The rod end of an electric cylinder needs a closure that guides the rod and keeps dust out. All heights are from the barrel's end face, outward.

The barrel is 65 mm square with a 56 mm bore at its end. Four M6 threads, 18 mm deep, lie on a 46.5 mm square. A rubber buffer begins 7 mm inside and must have a flat face to rest on. In an overrun it presses outward with 9 kN. If the buffer were ever squeezed solid, the piston's 37 mm neck would come 3 mm past the end face.

The rod is 31.92 mm in diameter; it slides 150 mm and also turns. Stores hold sintered bushes of 32 × 38 × 20 mm, wipers of 32 × 40 × 5 mm and O-rings of 52 × 2 mm. Keep below 60 mm height, where the rod has spanner flats. Quantity: 360 a year.

The rod runs true only if bush and barrel share an axis. I turn the cap from 65 mm square 6061-T6 bar, with spigot and bush seat cut in one chucking.

The 55.95 mm spigot is 7 mm long, has a groove for the O-ring and gives the buffer its flat face. Inside, a 39 mm bore reaches 7 mm past the end face, so the 37 mm neck stays clear. The bush seat follows from 8 to 28 mm, then a 2 mm land, then the wiper's seat. The cap ends at 35 mm, in a round boss of 46 mm.

The corners are milled away above 17 mm, so M6 × 30 screws reach 13 mm into the barrel and their heads stay within the square. In an overrun each takes 9 / 4 = 2.25 kN, or 112 MPa. The notches leave 6.9 mm of wall round the bush.

The model, in build123d:

```python
"""Front cap."""

from build123d import *

SLIP = 0.05
SQUARE = 65
SQUARE_R = 5
PORT_PITCH = 46.5
PORTS = [(x * PORT_PITCH / 2, y * PORT_PITCH / 2) for x in (-1, 1) for y in (-1, 1)]
REGISTER_D, SPIGOT = 56, 7
GROOVE_D, GROOVE_W, GROOVE_LAND = 52.8, 2.65, 2.2  # for an O-ring 52 x 2
FRONT_SQUARE, FRONT_HEIGHT, FRONT_BOSS_D, NOTCH_Z, NOTCH_R = 29, 35, 46, 17, 7
BUSH_D, BUSH_LENGTH, BUSH_LAND, ROD_CLEAR_D = 38, 20, 2, 33  # sintered bush ISO 2795
WIPER_D, WIPER_W = 40, 5


def eased(corners):
    """The points of a half section, from corners (diameter, z) or (diameter, z, chamfer)."""
    points = []
    for k, corner in enumerate(corners):
        if len(corner) == 2:
            points.append(corner)
            continue
        for other in (corners[k - 1], corners[(k + 1) % len(corners)]):
            way = Vector((other[0] - corner[0]) / 2, other[1] - corner[1]).normalized() * corner[2]
            points.append((corner[0] + 2 * way.X, corner[1] + way.Y))
    return points


def half_section(corners):
    """To be revolved about Z. It starts inside at the low end, and runs out, up and back in."""
    with BuildSketch(Plane.XZ) as section:
        with BuildLine():
            Polyline([(d / 2, z) for d, z in eased(corners)], close=True)
        make_face()
    return section.sketch


def groove(root, z, width):
    return half_section([(root, z), (root + 20, z), (root + 20, z + width), (root, z + width)])


def square_outline():
    with BuildSketch() as outline:
        RectangleRounded(SQUARE, SQUARE, SQUARE_R)
    return outline.sketch


AROUND = 92  # clear of the square's corners
SPIGOT_D = REGISTER_D - SLIP
BUSH_TOP = FRONT_HEIGHT - WIPER_W - BUSH_LAND
NECK_ROOM_D = BUSH_D + 1
FRONT_CAP = [(NECK_ROOM_D, -SPIGOT, 0.4), (SPIGOT_D, -SPIGOT, 0.6), (SPIGOT_D, 0), (AROUND, 0), (AROUND, FRONT_SQUARE), (FRONT_BOSS_D, FRONT_SQUARE),
             (FRONT_BOSS_D, FRONT_HEIGHT, 0.6), (WIPER_D, FRONT_HEIGHT, 0.4), (WIPER_D, FRONT_HEIGHT - WIPER_W), (ROD_CLEAR_D, FRONT_HEIGHT - WIPER_W),
             (ROD_CLEAR_D, BUSH_TOP), (BUSH_D, BUSH_TOP), (BUSH_D, BUSH_TOP - BUSH_LENGTH), (NECK_ROOM_D, BUSH_TOP - BUSH_LENGTH - 1)]
FRONT_GROOVE = (GROOVE_D, GROOVE_LAND - SPIGOT, GROOVE_W)
NOTCH_FROM = PORT_PITCH / 2 - NOTCH_R

with BuildPart() as cap:
    revolve(half_section(FRONT_CAP))
    extrude(square_outline(), amount=2 * FRONT_HEIGHT, both=True, mode=Mode.INTERSECT)
    revolve(groove(*FRONT_GROOVE), mode=Mode.SUBTRACT)
    with BuildSketch(Plane.XY.offset(NOTCH_Z)):
        with PolarLocations(0, 4):
            with Locations((NOTCH_FROM, NOTCH_FROM)):
                RectangleRounded(SQUARE / 2, SQUARE / 2, NOTCH_R, align=(Align.MIN, Align.MIN))
    extrude(amount=FRONT_HEIGHT, mode=Mode.SUBTRACT)
    with Locations(*PORTS):
        Hole(6.6 / 2)

result = cap.part
```
